The load cell on our cargo drone's sling hangs inside a plastic pot, which keeps rain and knocks off it. Please design the lid that holds the pot; 400 a year.

Heights are from the lid's top. A steel flange, 44 mm across, presses on the top. The cell's end face, 28 mm across, presses from below at 6 mm down, and an M12 stud through the middle draws the two together. The 1.25 kN load runs through stud and cell, but the joint must keep its tightness for years. The cell widens to 50 mm at 14 mm down.

The pot is 96 mm across, with an inner diameter of 91.3 mm at its rim, which sits 2.5 mm down. Four M3 screws come in radially through its wall, 10 mm down, 90 degrees apart. The cell's 4 mm cable leaves upward, 33 mm from the axis, in a rubber grommet that fits an 8 mm hole.

The stud's clamping force passes straight through the lid, and plastic would creep and let the joint go slack. So it is aluminium, 6061-T6. It is round throughout, so at 400 a year it is turned from bar, with no tool to pay for.

The middle is a disc 6 mm thick with a 12.5 mm hole, flat on both sides for flange and cell. The rim is 96 mm across and 2.5 mm thick, flush with the pot. Below it a spigot of 90.8 mm centres the pot with 0.25 mm all round.

The spigot reaches 14 mm down and is hollowed to leave a wall 6 mm thick. That gives each M3 screw a thread of two diameters, without the weight of a solid block. The hollow is 78.8 mm across, so the 50 mm cell and the cable's grommet both have room. The radial holes are drilled and tapped in a jig, and the lid is painted. The faces under the flange, 44 mm across, and over the cell's end, 28 mm across, are masked and stay bare, as paint there would creep too and let the joint go slack.

The part in build123d (millimetres):

```python
"""Pot lid."""

import math
from collections import defaultdict
from typing import NamedTuple
from build123d import *

GROMMET_D = 8
SHELL = 2.5
POT_D = 96
POT_TOP = 324
POT_LID = 14
CELL_TOP = 318
POT_WAY_R = 33
UP = (Align.CENTER, Align.CENTER, Align.MIN)
Z = Vector(0, 0, 1)
PITCH = {3: 0.5, 4: 0.7, 5: 0.8, 6: 1.0, 8: 1.25, 10: 1.5, 12: 1.75}


def sin(degrees):
    return math.sin(math.radians(degrees))


def cos(degrees):
    return math.cos(math.radians(degrees))


def polar(radius, degrees):
    return radius * cos(degrees), radius * sin(degrees)


def at(point, z_dir=Z, x_dir=None):
    return Location(Plane(origin=point, z_dir=z_dir, x_dir=x_dir))


class Bore(NamedTuple):
    """A drilled hole. tap: the depth of its thread, d being the thread's size; fine: the pitch of a fine thread."""
    at: tuple
    along: Vector
    d: float
    depth: float
    tap: float = 0
    ream: bool = False
    fine: float = 0

    @property
    def pitch(self):
        return self.fine or PITCH[self.d]


def drill(bores):
    sizes = defaultdict(list)
    for b in bores:
        if 0 < b.tap < b.depth:
            sizes[b.d, b.tap].append(at(b.at, b.along))
            sizes[b.d - b.pitch, b.depth].append(at(b.at, b.along))
        else:
            sizes[b.d, b.depth].append(at(b.at, b.along))
    for (d, depth), places in sizes.items():
        with Locations(*places):
            Cylinder(d / 2, depth, align=UP, mode=Mode.SUBTRACT)


def outline(points, plane=Plane.XY):
    """A face through (u, v) or (u, v, corner radius)."""
    with BuildSketch() as sketch:
        Polygon(*[p[:2] for p in points], align=None)
        for radius in {p[2] for p in points if len(p) > 2}:
            corners = [Vector(p[:2]) for p in points if p[2:] == (radius,)]
            fillet([v for v in sketch.vertices() if any((Vector(v) - c).length < 1e-4 for c in corners)], radius)
    face = sketch.face()
    return plane * (face if face.normal_at().Z > 0 else -face)


def turned(profile, axis=Axis.Z, mode=Mode.ADD):
    """Revolves (radius, z) about Z, or (x, radius) about X."""
    revolve(outline(profile, Plane.XZ), axis, mode=mode)


POT_SEAT, POT_SCREW_Z = POT_D / 2 - SHELL - 0.1, -8
LID_PROFILE = [(6.25, 0), (POT_D / 2 - 0.5, 0), (POT_D / 2, -0.5), (POT_D / 2, -2.5), (POT_SEAT, -2.5), (POT_SEAT, 0.5 - POT_LID), (POT_SEAT - 0.5, -POT_LID), (POT_SEAT - 6, -POT_LID), (POT_SEAT - 6, CELL_TOP - POT_TOP), (6.25, CELL_TOP - POT_TOP)]
POT_SCREWS = [(Vector(*polar(1, a), 0)) for a in range(30, 390, 90)]
LID_BORES = [*[Bore(tuple(way * POT_SEAT + Z * (POT_SCREW_Z - 2)), -way, 3, 6.5, tap=6.5) for way in POT_SCREWS], Bore((POT_WAY_R, 0, 0), -Z, GROMMET_D, POT_TOP - CELL_TOP)]

with BuildPart() as lid:
    turned(LID_PROFILE)
    drill(LID_BORES)

result = lid.part
```
